- Each wing of a drone is held on its joiner tubes by one hand-tightened M5 screw. This part is the thread that the screw pulls on.
- It sits in the wing's root rib: 3 mm plywood with an 8.2 mm hole.
- The screw comes from the fuselage side and reaches 8.4 mm past the rib's far face.
- Hand tightening at 1 N m pulls with about 1,000 N, towards the fuselage.
- The part must stay in place, and not turn, when the wing is off.
- The wing skins lie 9.5 mm above and below the screw's axis.
- Outdoors, -15 to 40 °C; the joint is opened for every transport.
- 200 a year.

The thread is easy; the plywood is the weak partner. A flange on the rib's far side spreads the pull, so the screw draws it against the wood and the glue never works in tension.

The flange is 16 mm across, which leaves 1.5 mm to the skins. Over an 8.2 mm hole it bears on 148 mm², and 1,000 N makes 6.8 MPa. The glue under it also takes the 1 N m of tightening torque, at about 1 MPa.

An 8 mm spigot, 2.8 mm long, centres the part and ends just short of the rib's near face. With the 5 mm flange it gives 7.8 mm of M5 thread, over one and a half diameters, in a joint that is opened often.

All of it is round, so it is turned from 6061 bar and tapped. The spigot's end is chamfered to enter the hole.

CAD program (FreeCAD, mm):

```python
"""Root nut."""

import FreeCAD as App
import Part
from FreeCAD import Vector


def turned(*profile):
    """A piece turned about z from (radius, z) corners."""
    points = [Vector(r, 0, z) for r, z in profile]
    face = Part.Face(Part.makePolygon(points + points[:1]))
    return face.revolve(Vector(0, 0, 0), Vector(0, 0, 1), 360)


def bored(outside, bore):
    """A turned ring from its outer profile and the diameter of a plain bore."""
    inside = [(bore / 2, outside[0][1]), (bore / 2, outside[-1][1])]
    return turned(*outside, *inside[::-1])


ROOT_NUT = [(3.7, -2.8), (4, -2.5), (4, 0), (8, 0), (8, 4.5), (7.5, 5)], 5  # M5

result = bored(*ROOT_NUT)
Part.show(result)
```
